Front door of a drone's parcel box. Datum: centre of the box's mouth, x across, y up.

- Mouth: 274 x 134 mm outside, 258 x 118 mm clear. A foam seal, 2.7 mm when squeezed, lies between it and the door's back.
- Hinge bolts, M3: (±89, -54.5), (±109, -54.5), (±99, -38.5).
- Latch rivets, 3 mm: (±103, 41.25), (±103, 25.25).
- Hinge axis: y = -70.5, 5 mm ahead of the door's back. The door opens 98°, downward.
- Open, nothing on it may stand above the sill at y = -59, since the parcel slides out there.
- A 5 kg parcel may push on it with 49 N. Shut, 30 mm behind it is free.
- Must keep the seal pressed all round; rain and sun. 100 a year.

A seal only works if the door stays flat between its two latches, and a plain 1.5 mm panel would bow. A frame of ribs, 1.1 mm thick and 14 mm high, stiffens its back and reaches into the mouth.

The same ribs would catch the parcel when the door is down, so toward the hinge they slope from 14 to about 8 mm. At 98°, the point where the slope begins lies (5 + 14) cos 8° - 55.5 sin 8° = 11.1 mm above the hinge axis, and the edge of the lowest rib 11.2 mm. The sill is at 11.5 mm. Where the ribs are shallow, a thicker tie of 2.2 mm makes up for some of the lost height. The frame steps up over the lower hinge nuts.

The panel is 272 x 132 mm. A rim, 1.5 mm deep, runs round its edge and locates the seal. Deep thin ribs of changing height print in PA12 without tooling.

The model, in FreeCAD:

```python
"""Door."""

import FreeCAD as App
import Part
from FreeCAD import Vector

CLEAR = {2: 2.4, 2.5: 2.9, 3: 3.4, 4: 4.5}  # clearance holes, ISO 273
BOX_W = 274
BOX_Z = 38
BOX_TOP = 172
DOOR_T, DOOR_CORNER, DOOR_INSET, DOOR_RIM_W, DOOR_RIM_H = 1.5, 5, 1, 1.2, 1.5
DOOR_RIB_W, DOOR_RIB_H, DOOR_STILE_Y = 1.1, 14, 93
DOOR_FRAME = [(77, 48.5), (85, 58.5), (126, 58.5), (126, 159.5)]  # its ribs, which step over the hinges' nuts: across from the middle, and up from the ground (the mouth's centre is at 105)
DOOR_RAMP, DOOR_TIE_W = [(BOX_Z, 6.8), (90, DOOR_RIB_H)], 2.2  # up from the ground, height of the ribs: with the door down they lie below the sill
HINGE_Y = 99
LEAF_T = 3
HINGE_OFFSET = LEAF_T + 0.5
HINGE_Z = BOX_Z - HINGE_OFFSET
DOOR_LEAF_HOLES = [(-10, 16), (10, 16), (0, 32)]
RAIL_Y = 103
RAIL_T = 3.04
BRACKET_T = 1.21
LATCH_REACH = 22
LATCH_WIRE = 2
LATCH_HOLES = (-10, -26)
CATCH_Z = BOX_TOP + RAIL_T
LATCH_Z = CATCH_Z + BRACKET_T + LATCH_WIRE - LATCH_REACH
BOTH = (-1, 1)
FAR = 400  # longer than any cut


def through(shape, points, d):
    return shape.cut([Part.makeCylinder(d / 2, 2 * FAR, Vector(x, y, -FAR)) for x, y in points])


def polygon_face(points):
    return Part.Face(Part.makePolygon(points + points[:1]))


DOOR_LEAF_BOLTS = [(side * HINGE_Y + y, HINGE_Z + z) for side in BOTH for y, z in DOOR_LEAF_HOLES]
LATCH_RIVETS = [(side * RAIL_Y, LATCH_Z + z) for side in BOTH for z in LATCH_HOLES]
DOOR_MIDDLE = (BOX_Z + BOX_TOP) / 2


def door_plate(inset, bottom, height):
    width, depth = BOX_W - 2 * inset, BOX_TOP - BOX_Z - 2 * inset
    plate = Part.makeBox(width, depth, height, Vector(-width / 2, -depth / 2, bottom))
    upright = [e for e in plate.Edges if e.BoundBox.ZLength > height / 2]
    return plate.makeFillet(DOOR_CORNER + DOOR_INSET - inset, upright)


def make_door():
    """Lies flat: x across the box, y up from the door's middle. A frame of ribs on its back keeps it flat on the seal."""
    right = [(y, z - DOOR_MIDDLE) for y, z in DOOR_FRAME]
    frame = polygon_face([Vector(x, y, 0) for x, y in right + [(-x, y) for x, y in right[::-1]]])
    down = Vector(0, 0, -DOOR_RIB_H)

    bays = frame.makeOffset2D(-DOOR_RIB_W / 2, join=2).extrude(down)
    bays = bays.cut([
        Part.makeBox(DOOR_RIB_W, FAR, DOOR_RIB_H, Vector(side * DOOR_STILE_Y - DOOR_RIB_W / 2, -FAR / 2, -DOOR_RIB_H))
        for side in BOTH
    ])

    ribs = frame.makeOffset2D(DOOR_RIB_W / 2, join=2).extrude(down).cut(bays)
    # a second rib low down, where the ramp has made the first shallow
    tie_length = 2 * right[1][0] + DOOR_RIB_W
    tie = Part.makeBox(tie_length, DOOR_TIE_W, DOOR_RIB_H, Vector(-tie_length / 2, right[1][1] - DOOR_TIE_W / 2, -DOOR_RIB_H))
    ribs = ribs.fuse(tie).removeSplitter()

    door = door_plate(DOOR_INSET, -DOOR_RIM_H, DOOR_RIM_H + DOOR_T)
    door = door.cut(door_plate(DOOR_INSET + DOOR_RIM_W, -DOOR_RIM_H, DOOR_RIM_H))
    door = door.fuse(ribs).removeSplitter()

    ramp = [(z - DOOR_MIDDLE, -height) for z, height in DOOR_RAMP]
    section = polygon_face([Vector(-FAR, y, z) for y, z in ramp + [(ramp[0][0], -DOOR_RIB_H)]])
    door = door.cut(section.extrude(Vector(2 * FAR, 0, 0)))

    door = through(door, [(y, z - DOOR_MIDDLE) for y, z in DOOR_LEAF_BOLTS + LATCH_RIVETS], CLEAR[3])
    return door.removeSplitter()


result = make_door()
Part.show(result)
```
